Over the board that combines and filters 750 W at 13.56 MHz we need a shield, so its coils don't disturb the control boards beside it. Air drawn past it must still cool the coils and a resistor that gives off 17 W. 300 a year.

Datum: board centre, heights from the board's top face.

- Board: 84 x 210 mm, on a steel deck whose surface is 8.1 mm below.
- Four posts with M3 threads: x ±37, y ±100, tops at 35 mm.
- Coils: four, 26.5 mm across and 39 mm long, lying along y at x ±20, y 56 and −2, tops at 30 mm. Their inductance is set with the shield in place.
- Cables leave at the board's edges, up to 8 mm high: x ±20, y 105; x 0, y −105; x 42, y −70. The shield must lift off with them connected.
- Two trimmers, adjusted from above with the shield on: x −14, y −57 and x 14, y −87.
- Room: case cover at 40.9 mm; 46 mm to either side of the centre.

The coils are tuned with this lid over them, so it has to sit in the same place each time and take little power from their field. I chose 1.5 mm aluminium, punched and folded. It conducts well and is not magnetic, while steel so near the coils would waste more power as heat.

It is a box open at the bottom, 90 x 216 mm, with 1.5 mm between board and walls. Resting on the posts, its top is at 36.5 mm, which leaves 2 mm between the screw heads and the case's cover. The walls are 44.1 mm high and stop 0.5 mm above the deck, so the lid bears on its posts only.

Over the coils there are 81 vent holes in the top and 58 in each long wall, all 4.5 mm. Air can cross the box, while holes this small are closed to a 22 m wave.

Four notches, 22 mm wide and 22 mm high, open downwards at the cables, so the lid lifts straight off. Two more 4.5 mm holes give a screwdriver access to the trimmers.

The part in CadQuery (millimetres):

```python
"""Output shield. The origin is the middle of the lid's upper face, 36.5 mm above the board's top face; z points up."""

import cadquery as cq

T = 1.5
BEND = 2 * T
CLEAR = {3: 3.4, 4: 4.5, 5: 5.5}
STANDOFF_H = 8
TALL_POST_H = 35
BOARD_T = 1.6
BOARD_RIM = 5
VENT_D = 4.5
VENT_PITCH = 10
VENT_ROWS = 4
OUTPUT_SIZE = (84, 210)
COIL_YS = (56, -2)
COUPLER_Y, NULL_PITCH = -72, (28, -30)
NULL_TRIMMERS = [(i * NULL_PITCH[0] / 2, COUPLER_Y + i * NULL_PITCH[1] / 2) for i in (-1, 1)]
LID_GAP, LID_NOTCH, LID_VENT_COLUMNS = 1.5, (22, 22), 12
OUTPUT_PORTS = {"in A": (20, 105), "in B": (-20, 105), "out": (0, -105), "meter": (42, -70)}


def channel(plane, span, length, leg):
    """A sheet with both sides bent down, span wide over the legs."""
    return (
        cq.Workplane(plane)
        .moveTo(span / 2, -leg)
        .vLineTo(-BEND)
        .tangentArcPoint((-BEND, BEND))
        .hLineTo(BEND - span / 2)
        .tangentArcPoint((-BEND, -BEND))
        .vLineTo(-leg)
        .hLine(T)
        .vLineTo(-BEND)
        .tangentArcPoint((BEND - T, BEND - T))
        .hLineTo(span / 2 - BEND)
        .tangentArcPoint((BEND - T, T - BEND))
        .vLineTo(-leg)
        .close()
        .extrude(length / 2, both=True)
    )


size = OUTPUT_SIZE
ports = OUTPUT_PORTS
post = TALL_POST_H

width, length = (s + 2 * (LID_GAP + T) for s in size)
wall = post + BOARD_T + STANDOFF_H - 0.5

lid = (
    cq.Workplane("XY")
    .rect(width - 2 * BEND, length - 2 * BEND)
    .extrude(-T)
    .union(channel("XZ", width, length - 3 * BEND, wall))
    .union(channel("YZ", length, width - 3 * BEND, wall))
)

notches = (
    cq.Workplane("XY", origin=(0, 0, -wall))
    .pushPoints(list(ports.values()))
    .rect(*LID_NOTCH)
    .extrude(LID_NOTCH[1])
)
lid = lid.cut(notches)

board_holes = (
    cq.Workplane("XY")
    .rarray(size[0] - 2 * BOARD_RIM, size[1] - 2 * BOARD_RIM, 2, 2)
    .circle(CLEAR[3] / 2)
    .extrude(-T)
)
lid = lid.cut(board_holes)

y = sum(COIL_YS) / 2
for n in (0, 1):
    top_vents = (
        cq.Workplane("XY", origin=(0, y, 0))
        .rarray(VENT_PITCH, VENT_PITCH, VENT_ROWS - n, LID_VENT_COLUMNS - n)
        .circle(VENT_D / 2)
        .extrude(-T)
    )
    side_vents = (
        cq.Workplane("YZ", origin=(0, y, -wall / 2))
        .rarray(VENT_PITCH, VENT_PITCH, LID_VENT_COLUMNS - n, 3 - n)
        .circle(VENT_D / 2)
        .extrude(width, both=True)
    )
    lid = lid.cut(top_vents).cut(side_vents)

trimmer_holes = cq.Workplane("XY").pushPoints(NULL_TRIMMERS).circle(VENT_D / 2).extrude(-T)
lid = lid.cut(trimmer_holes)

result = lid
```
